Link between an air cylinder and the two jaws of a small gripper. The cylinder's rod ends in a shoulder with an M8 thread, 8 long. Take that shoulder, with the jaws shut, as zero and measure toward the jaws.

A hardened pin, 8 x 18 mm, must be held crosswise at 33; it works in slots in both jaws. The jaws' upper arms start at 24 and lie flat on either side of the axis, 6.2 mm apart. From 52 on the jaws fill the whole width. The link slides in a 20 mm bore, which is whole down to 17 and slotted for the jaws beyond.

Stroke is 8 mm toward the jaws, which opens them. The pull is about 500 N, several times a minute for years, in grease with some grinding dust. The pin must not wander. 600 a year.

The link changes from a round slider to a flat tongue between the jaws, so it is turned first and then milled on two sides.

The round part is 19.8 mm, free in the 20 mm bore, and 14 long. Opened, it ends at 22, about 2 mm short of the jaws' arms. The tongue is 6 mm thick, which leaves 0.1 mm beside each arm. It ends at 41, or 49 when open, 3 mm clear of the jaws' full width.

The pin's hole is reamed to 7.98 mm for a press fit, so the pin can't wander. Beside the hole the tongue has (19.8 - 8) x 6 = 71 mm², which is 7 MPa at 500 N. The pin presses on the hole with 500 / 48 = 10 MPa.

The M8 thread is 10 deep for the rod's 8, and its drill point stays within the round part. Tempered 42CrMo4 bar is strong enough for thread and press fit as delivered, so nothing has to be hardened and ground after machining.

The model, in FreeCAD:

```python
"""Drawbar. The shoulder of the cylinder's rod, zero in the brief, lies at z = -244 here, and the jaws lie toward -z."""

import math
import FreeCAD as App
import Part
from FreeCAD import Vector

PITCH = {8: 1.25}
PRESS = 0.02
LEAD_IN = 0.5
NOSE_BORE = 20
DRAW_PIN = -277
CAM_PIN = (8, 18)
TONGUE_T = 6
DRAWBAR = (-244, -258, -285)


def drawbar_blank():
    """The turned bar, with both ends chamfered."""
    bar = Part.makeCylinder((NOSE_BORE - 0.2) / 2, DRAWBAR[0] - DRAWBAR[2], Vector(0, 0, DRAWBAR[2]))
    rims = [e for e in bar.Edges if isinstance(e.Curve, Part.Circle)]
    return bar.makeChamfer(LEAD_IN, rims)


def tapped_hole(d, depth, top):
    """A tapped hole down from its top level, with the drilled core and its point below the thread."""
    r, core = d / 2, (d - PITCH[d]) / 2
    deep = depth + 2 * PITCH[d]
    point = core / math.tan(math.radians(70))
    profile = [(0, 0), (r, 0), (r, -depth), (core, -depth), (core, -deep), (0, -deep - point), (0, 0)]
    face = Part.Face(Part.makePolygon([Vector(x, 0, top + z) for x, z in profile]))
    return face.revolve(Vector(0, 0, 0), Vector(0, 0, 1), 360)


part = drawbar_blank()
part = part.cut(tapped_hole(8, 10, DRAWBAR[0]))

# The pockets on both sides leave the tongue
pocket_depth = (NOSE_BORE - TONGUE_T) / 2
pocket_height = DRAWBAR[1] - (DRAWBAR[2] - 8)
for y in (-NOSE_BORE / 2, TONGUE_T / 2):
    part = part.cut(Part.makeBox(36, pocket_depth, pocket_height, Vector(-18, y, DRAWBAR[2] - 8)))

# The reamed hole for the pin, through the tongue
part = part.cut(Part.makeCylinder((CAM_PIN[0] - PRESS) / 2, TONGUE_T + 1,
                                  Vector(0, -TONGUE_T / 2, DRAW_PIN), Vector(0, 1, 0)))

result = part.removeSplitter()
Part.show(result)
```
